Two small dish antennas on the spacecraft each stand on a tubular mast. This part joins mast and dish, and leads the radio wave (7.2 to 8.4 GHz) from a launcher to a splash plate in front. Two are needed a year.

Datum is the rear face of the dish's hub, with forward positive.

- Mast: 40 outside, 36 inside; its end is at −5.
- Dish: 1 mm thick, with a flat hub 80 across and a 36 hole, bonded on.
- Splash plate: its plug, 31.94 across, enters from the front, and its shoulder must stand at +140.
- Launcher: the same plug size, from behind, with a body 35 across that sits inside the mast.

At launch, 10 g act on dish and splash plate, 0.8 kg together, some 62 in front of the datum. All joints are bonded.

Everything here lies on one axis, so it is one turned piece of aluminium 6061-T6 with a straight 32 mm bore. Both plugs fit that bore, and a round guide of this size passes waves above 175.7 / 32 = 5.5 GHz, so the band gets through.

Outside it is 35.8, which enters both the mast's 36 bore and the dish's 36 hole with 0.1 mm a side for adhesive. That leaves a wall of 1.9. A flange, 80 across and 5 thick, fills the gap between mast and hub and backs the hub's whole flat. The tail runs 20 mm into the mast, and the front ends at +140, where the splash plate's shoulder rests.

At launch 78 N × 67 mm bends the tail with 5.2 N m where it enters the mast. On 1,630 mm³ that is 3.2 MPa, so the fits decide the wall, not the load.

CAD program (OpenSCAD, mm):

```openscad
// Small feed.
// A waveguide with a flange behind the dish; its tail is the mast's spigot.

$fn = 96;

SMALL_DISH_FLAT = 80;
GUIDE_BORE = 32;
FEED_L = 140;
FEED_TAIL = 25;
MAST_D = 40;
MAST_SEAT = 5;

function corner(step) = [step[0] / 2, step[1]];

// The point at this distance from a towards b.
function toward(a, b, distance) = a + (b - a) / norm(b - a) * distance;

// The half section of a round piece from [diameter, z] corners; a third number chamfers that corner.
module profile(steps) {
    count = len(steps);
    polygon([
        for (k = [0 : count - 1])
            let (at = corner(steps[k]), chamfered = len(steps[k]) > 2)
                for (n = chamfered ? [k + count - 1, k + 1] : [k])
                    chamfered ? toward(at, corner(steps[n % count]), steps[k][2]) : at
    ]);
}

module turned(steps) {
    rotate_extrude() profile(steps);
}

module small_feed() {
    tail = -FEED_TAIL;
    outside = MAST_D - 4.2;
    turned([
        [GUIDE_BORE, tail],
        [outside, tail, 0.8],
        [outside, -MAST_SEAT],
        [SMALL_DISH_FLAT, -MAST_SEAT, 0.5],
        [SMALL_DISH_FLAT, 0, 0.5],
        [outside, 0],
        [outside, FEED_L, 0.5],
        [GUIDE_BORE, FEED_L, 0.3]
    ]);
}

small_feed();
```
